In a clockwork movement, a small steel lever follows a cam at a fixed height above a 2 mm brass bedplate, and needs a firm support for its pivot. The plate has a reamed 4.00 mm hole. The pivot is a loose bush, 2.96 mm across and 1.75 mm high, whose lower end must stand 5.45 mm above the plate. An M2 × 4 screw through the bush clamps it down, and the lever turns round it. The lever's reaction is at most 2 N sideways, about 6.3 mm above the plate. The support must not come loose when a repairer undoes the screw. The movement is made 150 times a year.

The height decides whether the lever meets its cam, so it should come from one turned length and not from washers. The stud is C360 brass: a 6 mm body 5.45 mm tall on a 2 mm spigot.

The spigot is 4.03 mm for the 4.00 mm hole. That press fit keeps the stud in place when the screw is undone, and the body's shoulder sets it square. The bending moment is only 2 × 6.3 = 13 N mm, so the 2 mm plate is deep enough to hold it.

The 6 mm top is wider than the bush, so the lever has a flat ring to run on. An M2 thread goes right through, which is easier to tap and clean than a blind one. The screw uses 1.75 mm in the bush and has 2.25 mm left in the stud, more than its own diameter.

The model, in FreeCAD:

```python
"""Tall stud."""

import FreeCAD as App
import Part
from FreeCAD import Vector

TIGHT = 0.03
SHAKE = 0.1  # end play at each side of a moving piece
LEAD_IN = 0.2
FOOT_H = 12.6
COVER_T = 0.4
SPACER_H = 5
BLOCK_Z = FOOT_H + COVER_T
PLATE_T = 2
BED_Z = BLOCK_Z + SPACER_H
BED_TOP = BED_Z + PLATE_T
SPIGOT_D = 4
AIR_CAM_Z = 25.5


def half_section(*points):
    """(radius, height) points of a piece that is turned about z."""
    corners = [Vector(r, 0, z) for r, z in points]
    return Part.Face(Part.makePolygon(corners + corners[:1]))


def steps(*lengths, lead=LEAD_IN):
    """The half section of a shaft: its lowest z, then (diameter, top z) for each step. Both ends are chamfered."""
    z, points = lengths[0], []
    for diameter, top in lengths[1:]:
        points += [(diameter / 2, z), (diameter / 2, top)]
        z = top
    (low_r, low), (high_r, high) = points[0], points[-1]
    return half_section((0, low), (low_r - lead, low), (low_r, low + lead), *points[1:-1], (high_r, high - lead), (high_r - lead, high), (0, high))


height = AIR_CAM_Z - BED_TOP - SHAKE / 2

post = steps(-PLATE_T, (SPIGOT_D + TIGHT, 0), (6, height)).revolve(Vector(0, 0, 0), Vector(0, 0, 1), 360)
post = post.cut(Part.makeCylinder(1, height + PLATE_T + 2, Vector(0, 0, -PLATE_T - 1)))

result = post
Part.show(result)
```
